When the tailplane of our model airplane is set on the boom, the elevator servo's plug should find its socket by itself. The tailplane is soft foam, 10 mm thick, so something has to hold the plug in it.

Datum is the tailplane's underside, at the plug's middle pin. The plug's mating face lies at the datum and its pins point down. Its body is 4.5 mm tall and 2.54 mm wide, and reaches 3.81 mm to each side of the middle pin. At the front end a key 1 mm wide and 1 mm long sticks out further. Above the body is a collar 0.45 mm larger all round, where the lead leaves. The plug is put in from above.

Fixing posts stand 28 mm ahead and 28 mm behind, each 6.2 mm thick. The lead needs a 13 × 9 mm opening above. Plugging pushes with up to 8 N. 20,000 a year.

The job is to spread 8 N over foam and to keep three pins in place. A small ABS moulding does both and takes glue well.

A plate of 18 × 11 mm, 1.5 mm thick, is let into the underside of the tailplane. It stays well clear of the posts. Beside the lead's opening about 71 mm² of it bears on foam, so plugging presses with 8 / 71 = 0.11 MPa.

On the plate stands a collar with walls of about 1.1 mm. It rises 3 mm, so plate and collar together are as tall as the plug's body, 4.5 mm. The plug drops in from above until its own collar rests on the rim, which brings its face level with the underside. The push of the socket would drive it back out, so it is glued. The hole follows the key, so the plug can't go into the holder the wrong way round. But with four like corners the plate could be glued into the foam back to front; ground and signal would then change places and the elevator would be dead. So its rear port corner has a 4 mm bevel, and the tailplane's designer is asked to fill that corner of the recess with foam to match, 4 × 4 mm and 1.5 mm deep. The wrong way round, a full corner of the plate lands on that foam and stands proud. A hard thumb can still crush the foam, but then the opposite corner of the recess lies open for all to see. Until the recess has its foam corner, the holder still fits both ways. The plug's hole has 0.14 mm a side at the top and 0.10 mm at the bottom; that taper is also the draft.

The part in build123d (millimetres):

```python
"""Plug holder."""

import math
from build123d import *

GLUE = 0.1
RIB_T = 1.5
PITCH = 2.54
PLUG_L = 4.5
KEY = 1
HOLDER_WALL, HOLDER_L, HOLDER_W = 1.2, 18, 11
HOLDER_BEVEL = 4  # at the plate's rear port corner; the recess needs it too, so that the holder fits one way only


def outline(points, radius=0):
    """A polygon, with round corners."""
    face = Face(Wire.make_polygon([(*p, 0) for p in points]))
    face = face if face.normal_at().Z > 0 else Face(Wire.make_polygon([(*p, 0) for p in points[::-1]]))
    return face.fillet_2d(radius, face.vertices()) if radius else face


def prism(face, plane, depth, draft=0):
    """The face laid on a plane and drawn out along its normal, narrowing by the draft."""
    edges = face.edges()
    if draft and len(edges) == 1:
        r = edges[0].radius
        return plane * Solid.make_cone(r, r - depth * math.tan(math.radians(draft)), depth, Plane(edges[0].arc_center))
    return plane * (Solid.extrude_taper(face, (0, 0, depth), draft) if draft else Solid.extrude(face, (0, 0, depth)))


def slab(x0, x1, y0, y1, radius=0):
    return outline([(x0, y0), (x1, y0), (x1, y1), (x0, y1)], radius)


def up_from(z):
    return Plane.XY.offset(z)


def column(face, z0, z1, draft=0):
    """The face drawn from height z0 to z1, up or down, narrowing by the draft."""
    if z1 > z0:
        return prism(face, up_from(z0), z1 - z0, draft)
    return prism(face, up_from(-z0), z0 - z1, draft).mirror(Plane.XY)


def pin_row(x, grow=0):
    """Outline of a holder round a three-pin plug or socket."""
    return slab(x - 1.5 * PITCH - KEY - grow, x + 1.5 * PITCH + grow, -PITCH / 2 - grow, PITCH / 2 + grow, 0.75 * grow)


def keyed_row(x, grow=0):
    """Outline of a three-pin plug or socket, with its key."""
    end, side, key = 1.5 * PITCH + grow, PITCH / 2 + grow, KEY / 2 + grow
    half = [(x + end, side), (x - end, side), (x - end, key), (x - end - KEY, key)]
    return outline(half + [(a, -b) for a, b in half[::-1]])


with BuildPart() as holder:
    with BuildSketch():
        RectangleRounded(HOLDER_L, HOLDER_W, 2)
        x, y = HOLDER_L / 2, -HOLDER_W / 2  # the rear port corner; the key points ahead, to -X
        add(outline([(x - HOLDER_BEVEL - 1, y - 1), (x + 1, y - 1), (x + 1, y + HOLDER_BEVEL + 1)]), mode=Mode.SUBTRACT)
    extrude(amount=RIB_T)
    add(column(pin_row(0, HOLDER_WALL), RIB_T, PLUG_L))
    add(column(keyed_row(0, GLUE + 0.04), PLUG_L, 0, 0.5), mode=Mode.SUBTRACT)

result = holder.part
```
